The position sensor at the back of a servo motor needs a housing that keeps out dust and water jets (IP65) and lets one cable out. Depths are from the motor's rear face.

- Motor: a 72 mm spigot, 4 mm long, with an O-ring of 1.5 mm cord round its root. Four M4 threads 44 mm from the axis at 32°, 148°, 212° and 328°.
- Contents: within 69 mm across and 38 mm deep.
- Cable: 6 mm, leaving radially at the top, 31 mm deep. It wears a rubber grommet with an 8.5 mm neck and a flange 13.5 across and 2 thick, which has to be squeezed.
- A flat clamp, 37 mm wide, presses on the grommet. Two M3 screws hold it, 23 mm deep and 15 mm to each side; its underside lies 39.5 mm from the axis.
- Quantity: 3,000 a year.

A closed cup with lugs and a cable pad, 3,000 a year, is a die casting; A380 fills walls of about 3 mm. Only the mouth, the pad and the holes are machined.

The cup is 43 mm deep outside with a 3 mm floor, so the contents keep 2 mm. Outside it tapers by 1°, inside by 1.5°. The mouth is turned to 72 mm to sit on the spigot, and a 2.2 mm chamfer at its edge squeezes the O-ring into the corner, which saves a groove. Four lugs, 4 mm thick, take the M4 screws.

The pad on top is milled flat at 39.5 mm from the axis. The grommet's seat is 16 mm across and 1.6 deep, so the clamp squeezes the 2 mm flange by 0.4. The M3 holes are blind, with 4.8 mm of thread: over the curved inside there is about 7.7 mm of metal there, and no screw opens a path for water.

The part in build123d (millimetres):

```python
"""Encoder cover. Its mouth lies on the motor's rear face at z = 0; the cup runs toward -z, and y is up.

A name that ends in _Z is a station measured from the motor's front flange; the rear face is at COVER_Z, -199.
"""

import math
from build123d import *

PITCH = {3: 0.5, 4: 0.7, 5: 0.8, 6: 1.0, 10: 1.5}  # ISO metric coarse
CLEARANCE = {3: 3.4, 4: 4.5, 5: 5.5, 6: 6.6, 8: 9.0, 10: 11.0}  # ISO 273 medium
DRAFT = 1.5
STOCK = 0.5  # on machined faces of die castings
FRAME_REAR_Z = -186
DRUM_D, DRUM_H = 80, 13
COVER_SPIGOT_D, COVER_SPIGOT_L = 72, 4
LUG_R, LUG_ANGLES, LUG_D, LUG_T = 44, (32, 148, 212, 328), 9, 4
COVER_Z, COVER_END_Z = FRAME_REAR_Z - DRUM_H, -242
COVER_L = COVER_Z - COVER_END_Z
COVER_D, COVER_R, COVER_DRAFT = 76, 2, 1
COVER_WALL, COVER_CHAMFER = 3, 2.2  # the chamfer holds the O-ring
PAD_W, PAD_H = 37, 39.5
CABLE_Z = -230
CLAMP_SCREW_Z, CLAMP_SCREW_AT = -222, 15
GROMMET_SEAT_D = 16
GROMMET_SEAT_DEPTH = 1.6
CABLE_HOLE = 8.5
CLAMP_THREAD = 4.8  # blind, so that the cover stays tight


def polar(radius, angle):
    return radius * math.cos(math.radians(angle)), radius * math.sin(math.radians(angle))


def ring_of(radius, angles):
    return [polar(radius, angle) for angle in angles]


def slope(length, angle):
    """What a diameter gains over that length of draft."""
    return 2 * length * math.tan(math.radians(angle))


def rearward(z):
    """A sketch plane that looks toward the encoder; its y points down."""
    return Plane((0, 0, z), x_dir=(1, 0, 0), z_dir=(0, 0, -1))


def upward(height):
    """A sketch plane that looks up; its x runs along the shaft."""
    return Plane((0, height, 0), x_dir=(0, 0, 1), z_dir=(0, 1, 0))


def half_section(corners):
    """Half of a turned shape, from corners (diameter, z) or (diameter, z, chamfer or fillet, size)."""
    with BuildSketch(Plane.XZ) as section:
        with BuildLine():
            Polyline(*[(corner[0] / 2, corner[1]) for corner in corners], close=True)
        make_face()
        for d, z, *edge in corners:
            if edge:
                edge[0](section.vertices().sort_by_distance((d / 2, z, 0))[0], edge[1])
    return section.sketch


def drill_depth(m, thread):
    return thread + 2 * PITCH[m]


def tapped(m, thread):
    """A blind tapped hole, from z = 0 down, with its tap drill's point."""
    core, depth = m - PITCH[m], drill_depth(m, thread)
    with BuildPart() as hole:
        revolve(half_section([(0, 0), (m, 0), (m, -thread), (core, -thread), (core, -depth), (0, -depth - core / 2 * math.tan(math.radians(20)))]), Axis.Z)
    return hole.part


COVER_MOUTH = [(2 * LUG_R + LUG_D + 3, 0), (COVER_SPIGOT_D, 0, chamfer, COVER_CHAMFER), (COVER_SPIGOT_D, -COVER_SPIGOT_L - 1), (COVER_SPIGOT_D - 4, -COVER_SPIGOT_L - 1)]


def encoder_cover_casting():
    length = COVER_L + STOCK
    mouth, inside = COVER_D + slope(length, COVER_DRAFT), COVER_SPIGOT_D - STOCK
    with BuildPart() as casting:
        revolve(half_section([(0, STOCK), (mouth, STOCK), (COVER_D, -COVER_L, fillet, COVER_R), (0, -COVER_L)]), Axis.Z)
        with BuildSketch(rearward(STOCK)) as flange:
            Circle(DRUM_D / 2)
            with Locations(*ring_of(LUG_R, LUG_ANGLES)):
                Circle(LUG_D / 2)
            fillet([v for v in flange.vertices() if abs(math.hypot(v.X, v.Y) - DRUM_D / 2) < 0.01], 2)
        extrude(amount=STOCK + LUG_T, taper=DRAFT)
        top = PAD_H + STOCK / 2 + slope(length, COVER_DRAFT) / 2
        with BuildSketch(rearward(STOCK)):
            with Locations((0, -top / 2)):
                RectangleRounded(PAD_W + slope(length, COVER_DRAFT), top, 1.5)
        extrude(amount=length, taper=COVER_DRAFT)
        revolve(half_section([(0, STOCK), (inside, STOCK), (inside - slope(length - COVER_WALL, DRAFT), COVER_WALL - COVER_L, fillet, 1.5), (0, COVER_WALL - COVER_L)]), Axis.Z, mode=Mode.SUBTRACT)
    return casting.part


with BuildPart() as cover:
    add(encoder_cover_casting())
    revolve(half_section([*COVER_MOUTH, (COVER_SPIGOT_D - 4, 2), (COVER_MOUTH[0][0], 2)]), Axis.Z, mode=Mode.SUBTRACT)
    split(bisect_by=upward(PAD_H), keep=Keep.BOTTOM)
    with Locations(*ring_of(LUG_R, LUG_ANGLES)):
        Hole(CLEARANCE[4] / 2)
    with Locations(upward(PAD_H)):
        with Locations((CABLE_Z - COVER_Z, 0)):
            CounterBoreHole(CABLE_HOLE / 2, GROMMET_SEAT_D / 2, GROMMET_SEAT_DEPTH, PAD_H / 2)
        with Locations(*[(CLAMP_SCREW_Z - COVER_Z, side * CLAMP_SCREW_AT) for side in (-1, 1)]):
            add(tapped(3, CLAMP_THREAD), mode=Mode.SUBTRACT)

result = cover.part
```
